- Closes the gap above cartons where a conveyor passes through a mesh guard. Operators want to see the cartons pass.
- Datum: floor, and the front of the machine frame.
- It hangs from a 25 mm square steel tube, middle at 1,352.5 mm height, running from 1,172 to 2,209 mm behind the front.
- The opening under that tube begins at a mesh edge, 1,472 or 1,562 mm behind the front, and ends at a post at 2,240 mm.
- The belt's top is at 1,000 mm and the cartons' at 1,150 mm. No slot may exceed 180 mm (ISO 13857).
- A crooked 12.5 kg carton may nudge it at 0.3 m/s.
- 5 to 35 °C; three a year.

The lower edge has a narrow window: above the cartons at 1,150 mm, but no more than 180 mm over the belt. I set it at 1,175 mm. Cartons pass with 25 mm to spare, and the slot over an empty belt is 175 mm. The sheet reaches up to the tube's top edge, which makes it 190 mm high. It runs from 1,580 to 2,230 mm, so the gap to the mesh is 108 mm at most.

Clear polycarbonate, 6 mm thick, lets people see through and takes a carton's nudge (0.6 J) without splintering. A strip is sawn to length and drilled.

Three M5 screws hold it, 275 mm apart. Polycarbonate grows about 0.05 mm per metre and kelvin more than the steel tube. Over 275 mm and 30 K that is 0.4 mm. The holes are 6.6 mm, which leaves 0.8 mm around each screw, so the sheet can grow without cracking at a hole.

The model, in FreeCAD:

```python
"""Apron."""

import FreeCAD as App
import Part
from FreeCAD import Vector

GUARD = 25
GUARD_RAILS = (347.5, 1352.5, 2357.5)  # middles of the bottom, middle and top rail
APRON_Y, APRON_Z, APRON_T, APRON_SCREWS = (1580, 2230), 1175, 6, (1630, 1905, 2180)  # clear sheet over the cartons
METRIC = {4: (0.7, 4.5, 7, 8), 5: (0.8, 5.5, 8.5, 10), 6: (1, 6.6, 10, 11), 8: (1.25, 9, 13, 15), 10: (1.5, 11, 16, 18)}
RIGHT = Vector(1, 0, 0)

part = Part.makeBox(
    APRON_T,
    APRON_Y[1] - APRON_Y[0],
    GUARD_RAILS[1] + GUARD / 2 - APRON_Z,
    Vector(-APRON_T / 2, APRON_Y[0], APRON_Z),
)
clearance = [
    Part.makeCylinder(METRIC[6][1] / 2, APRON_T, Vector(-APRON_T / 2, y, GUARD_RAILS[1]), RIGHT)
    for y in APRON_SCREWS
]  # wide, so that the sheet can grow

result = part.cut(clearance)
Part.show(result)
```
